Please design the rim for a robot car's 65 mm wheel. Zero is the tyre's middle plane, plus is outwards.

It goes on a plastic shaft whose tip lies at -4.2: 5.4 mm round there with flats 3.7 mm apart, both growing by 0.02 mm for each millimetre inwards. A hand must be able to push the wheel on and pull it off, without screws. The car's wall is at -11.2. On it are screw heads that reach -9.2, between 19 and 25 mm from the axle.

The rubber tyre is 15 mm wide. Its two beads, each 2.5 mm wide at the sides, are 51.8 mm across inside; between them it is hollow out to 59.4 mm. It is stretched on without glue and mustn't walk off sideways. The wheel carries 2 N and passes 80 N mm. 60,000 a year.

Two grips decide this piece, one on the shaft and one under the tyre. It is a single ABS moulding.

The seat is 53 mm across, which stretches the beads by 2.3 %. A ridge 0.9 mm high between them stops the tyre from moving sideways.

The hub starts 0.8 mm from the wall and holds 6.2 mm of shaft. Its bore is 5.3 mm with flats 3.66 mm apart at the floor and widens by 1° a side. The shaft widens less, so the grip on its round sides is 0.1 mm at the floor and nearly nothing at the mouth, and the wheel goes home by hand. A 2.2 mm hole lets the air out.

The drum is open inwards and its edge clears the screw heads by 1.6 mm. Outside, a 1.5 mm web joins hub and drum, with six 12 mm windows and a 3 mm high rib between each two. A 7 mm pocket in the hub's outer end keeps its wall near that of the web.

CAD program (CadQuery, mm):

```python
"""Rim."""

from math import radians, sqrt, tan
import cadquery as cq

DRAFT = 0.6  # mouldings, degrees
LEAN = tan(radians(DRAFT))
LEAD_IN = 0.3
ROOT_R = 0.4  # inside corners of mouldings
SHEET = 2
FRAME_W = 90
CASE_OUT = 10
CASE_IN = 8.8
SHAFT_OUT = 9
SHAFT_ENDS = (-CASE_IN - SHAFT_OUT, CASE_OUT + SHAFT_OUT)
TYRE_W = 15
TRACK = 112.4
TYRE_WALL = 2.5
RIM_D, RIM_W, RIM_WALL = 53, 15.2, 1.5
BAND_H = 0.9  # ridge between the tyre's beads
WEB_Z = 7
WINDOWS, WINDOW_D, WINDOW_R = 6, 12, 16.5
RIB_T, RIB_H, RIB_DRAFT = 1, 3, 1.5
HUB_D, HUB_GAP = 10.3, 0.8
BORE_D, BORE_FLATS = 5.3, 3.66  # TT wheel bore, at its floor
BORE_DRAFT = 1  # the grip on the shaft falls from 0.1 at the floor to 0.01 at the mouth, so that a hand seats the wheel
HUB_POCKET, HUB_HOLE = 7, 2.2  # the hole vents the bore
SEAM_X = FRAME_W / 2 - SHEET - CASE_OUT
WHEEL_Z = TRACK / 2 - SEAM_X


def flatted(section, d, flats):
    """A circle with two flats that face +y and -y."""
    x, y = sqrt(d**2 - flats**2) / 2, flats / 2
    return (
        section.moveTo(x, -y)
        .threePointArc((d / 2, 0), (x, y))
        .lineTo(-x, y)
        .threePointArc((-d / 2, 0), (-x, -y))
        .close()
    )


def post(d, z0, z1):
    """A drafted round boss or core pin, d across at its tip z1 and wider at its root z0."""
    height = abs(z1 - z0)
    cone = cq.Solid.makeCone(
        d / 2 + height * LEAN, d / 2, height, cq.Vector(0, 0, z0), cq.Vector(0, 0, z1 - z0)
    )
    return cq.Workplane(obj=cone)


r, side = RIM_D / 2, RIM_W / 2
band = TYRE_W / 2 - TYRE_WALL - 0.05
hub_end = FRAME_W / 2 + HUB_GAP - TRACK / 2
shaft_end = SHAFT_ENDS[1] - WHEEL_Z
web, mouth = WEB_Z - RIM_WALL, 2 * (shaft_end - hub_end) * tan(radians(BORE_DRAFT))
roots = [(HUB_D / 2 + (web - hub_end) * LEAN, web), (r - RIM_WALL - (web + side) * LEAN, web)]
seat = [(r + BAND_H - 0.1, band - 0.4), (r, band), (r - TYRE_WALL * LEAN, side - LEAD_IN), (r - LEAD_IN, side)]

rim = (
    cq.Workplane("XZ")
    .polyline([
        (0, hub_end), (HUB_D / 2, hub_end), *roots, (r - RIM_WALL, -side), *[(x, -z) for x, z in seat[::-1]],
        (r + BAND_H, 0), *seat, (r - RIM_WALL, side), (r - RIM_WALL - 0.5, WEB_Z), (0, WEB_Z),
    ])
    .close()
    .revolve(360, (0, 0, 0), (0, 1, 0))
    .edges(cq.selectors.BoxSelector((-1, -1, web - 0.1), (1, 1, web + 0.1)))
    .fillet(ROOT_R)
)

ribs = (
    cq.Workplane("XY", origin=(0, 0, web))
    .polarArray((HUB_D / 2 + r - RIM_WALL) / 2, 180 / WINDOWS, 360, WINDOWS)
    .rect(r - HUB_D / 2 - RIM_WALL + 1, RIB_T)
    .extrude(-RIB_H, taper=RIB_DRAFT)
)
windows = (
    cq.Workplane("XY", origin=(0, 0, web))
    .polarArray(WINDOW_R, 0, 360, WINDOWS)
    .circle(WINDOW_D / 2)
    .extrude(RIM_WALL)
)
rim = rim.union(ribs).cut(windows).cut(post(HUB_POCKET, WEB_Z, shaft_end + RIM_WALL))

bore = flatted(cq.Workplane("XY", origin=(0, 0, shaft_end)), BORE_D, BORE_FLATS)
bore = flatted(bore.workplane(offset=hub_end - shaft_end), BORE_D + mouth, BORE_FLATS + mouth).loft(ruled=True)
rim = rim.cut(bore)
rim = rim.newObject(rim.faces("<Z").val().innerWires()).edges().chamfer(LEAD_IN)
rim = rim.cut(cq.Workplane("XY").circle(HUB_HOLE / 2).extrude(TYRE_W / 2, both=True))

result = rim
```
